A narrow aluminium leg under an engraver's rail needs a broader base, 6,000 a year. The leg's sole is 24 x 5 mm and lies 9 mm above the bench, with two M2.5 threads 13 mm apart on its centre line, 7 mm deep. A rubber pad, 27 mm across and 1 mm thick, will be glued underneath and must cover the screws. About 20 N comes down from the rail, 9 to 13 mm outboard of the line through the two threads. The gantry's wheels pass 13 mm above the bench.

The rail's load falls up to 13 mm to one side of the leg, and a base centred on the leg would have to be 36 mm wide to reach 5 mm past it. This one is a round cup of 28 mm set 4 mm outboard of the screws. Its rim reaches 18 mm that way, so the load falls inside it and does not tip the leg.

ABS, moulded, suits 6,000 simple cups a year. The cup is 8 mm high, which with the pad makes up the 9 mm. Its roof is 2 mm thick and its side about 2.5 mm, with 1° of draft inside and out, so a plain two-plate mould parted at the rim will do.

Two bosses thicken the roof to 4 mm under the screw heads. An M2.5 x 9 screw then enters the leg by 5 mm, and its head stays inside the cup, clear of the pad.

The part in OpenSCAD (millimetres):

```openscad
// Middle base. A moulded cup, open below; z = 0 is its rim. x runs outboard from the cup's axis, and the screws lie at x = -4.

$fn = 96;

CLEAR_M2_5 = 2.9;  // ISO 273 clearance hole
PROFILE = 20;  // 20-series V-slot, slotted on two opposite faces
HALF = PROFILE / 2;
RAIL_X = 260;
BASE_D = 28;
BASE_H = 8;
BASE_WALL = 2;
BASE_X = 245;
BASE_SEAT = 4;
BASE_HEAD_D = 5;
LEG_T = 5;
LEG_OUT = 11.5;
LEG_SCREW_Y = 6.5;
BASE_SCREWS = [for (y = [-LEG_SCREW_Y, LEG_SCREW_Y]) [RAIL_X - HALF - LEG_OUT + LEG_T / 2 - BASE_X, y]];

DRAFT = 1;  // degrees
SKIN_FILLET = 1;
INNER_FILLET = 0.4;
STEPS = 16;  // facets in a fillet
eps = 0.01;

// Points of an arc about c, from angle a0 to a1
function arc(c, r, a0, a1) =
    [for (i = [0:STEPS]) let (a = a0 + (a1 - a0) * i / STEPS) c + r * [cos(a), sin(a)]];

// Drafted disc of radius r at z = 0, its top edge rounded; it can reach below z = 0
module drafted_disc(r, h, fillet, below = 0) {
    c = [r - (h - fillet) * tan(DRAFT) - fillet / cos(DRAFT), h - fillet];
    rotate_extrude()
        polygon(concat(
            [[0, -below], [r + below * tan(DRAFT), -below]],
            arc(c, fillet, DRAFT, 90),
            [[0, h]]
        ));
}

module base_skin() {
    drafted_disc(BASE_D / 2, BASE_H, SKIN_FILLET);
}

// Screw seat, hanging from the cup's ceiling and flared into it
module seat() {
    r = BASE_HEAD_D / 2 + 0.3;
    top = BASE_H - BASE_WALL;
    bottom = BASE_H - BASE_SEAT;
    c = [r - INNER_FILLET * tan(DRAFT) + INNER_FILLET / cos(DRAFT), top - INNER_FILLET];
    rotate_extrude()
        polygon(concat(
            [[0, bottom], [r - (top - bottom) * tan(DRAFT), bottom]],
            arc(c, INNER_FILLET, 180 - DRAFT, 90),
            [[c[0], top + eps], [0, top + eps]]
        ));
}

module base() {
    difference() {
        union() {
            difference() {
                base_skin();
                drafted_disc(BASE_D / 2 - BASE_WALL - 0.5, BASE_H - BASE_WALL, INNER_FILLET, below = eps);
            }
            for (p = BASE_SCREWS)
                translate(p) seat();
        }
        for (p = BASE_SCREWS)
            translate(p) cylinder(d = CLEAR_M2_5, h = BASE_H + eps);
    }
}

base();
```
